Side member of a frame that lowers four castors under a trolley. 400 a year.

- Datum: the front castor's stem; distances run rearward along the member.
- Castors: stems at 0 and 747, M12 and 48 long, each with a 50 mm round seat underneath and a lock nut 14.4 high on top.
- Cranks hold the member by two crosswise pins of 11.9, at 40 and 790. The pins turn as the frame swings.
- Cross members join on the inner side at 0 and 747.
- Each castor pushes up with as much as 1.5 kN, at a wheel that trails 42 from its stem in any direction.
- The cranks' inner faces are 19 outside the stems' line, with a 2.5 washer in between.
- It hangs close to wet floors.

Castor stems go through vertically and crank pins horizontally, so a square tube suits both. I use 31.75 × 2.3 mild steel, sawn to 826, which leaves 18 beyond the centre of the outermost hole at each end.

The height suits the stem: 48 − 31.75 leaves 16.2 for a nut of 14.4. The width leaves 3.1 to the crank, enough for the washer.

Each stem stands close to a pin, 40 or 43 away, but the wheel can trail 42 further. So 1.5 kN bends the tube with up to about 120 N m. At the rear stem's hole, the weakest section, that is about 75 MPa.

The stem holes are 12.5, for easy fitting. The pin holes are reamed to 12, as the pins turn in them. Both sets are drilled in one jig, so that the two bars match and the cranks run parallel. The tube is zinc plated after welding, and its open ends let the bath drain.

The part in CadQuery (millimetres):

```python
"""Castor bar. It lies along x, which points to the rear; the front castor's stem, the brief's datum, is at x = -292."""

import cadquery as cq

CRANK_X = -284
CRANK_SPAN = 750
CRANK_REACH = 32
FRAME = 31.75
FRAME_WALL = 2.3
FRAME_FROM = -310
FRAME_TO = 516
CRANK_PIN_X = (CRANK_X + CRANK_REACH, CRANK_X + CRANK_SPAN + CRANK_REACH)
CASTOR_X = (-292, 455)


def box_tube(w, h, wall, start, end, plane="YZ"):
    """Rectangular tube from start to end along the plane's normal."""
    profile = cq.Workplane(plane).workplane(offset=start)
    outer = profile.sketch().rect(w, h).vertices().fillet(1.5 * wall).finalize().extrude(end - start)
    inner = (
        profile.sketch()
        .rect(w - 2 * wall, h - 2 * wall)
        .vertices()
        .fillet(0.5 * wall)
        .finalize()
        .extrude(end - start)
    )
    return outer.cut(inner)


def make_castor_bar():
    castor_holes = (
        cq.Workplane("XY").pushPoints([(x, 0) for x in CASTOR_X]).circle(6.25).extrude(FRAME, both=True)
    )
    crank_pin_holes = (
        cq.Workplane("XZ").pushPoints([(x, 0) for x in CRANK_PIN_X]).circle(6).extrude(FRAME, both=True)
    )
    return (
        box_tube(FRAME, FRAME, FRAME_WALL, FRAME_FROM, FRAME_TO)
        .cut(castor_holes)
        .cut(crank_pin_holes)
    )


result = make_castor_bar()
```
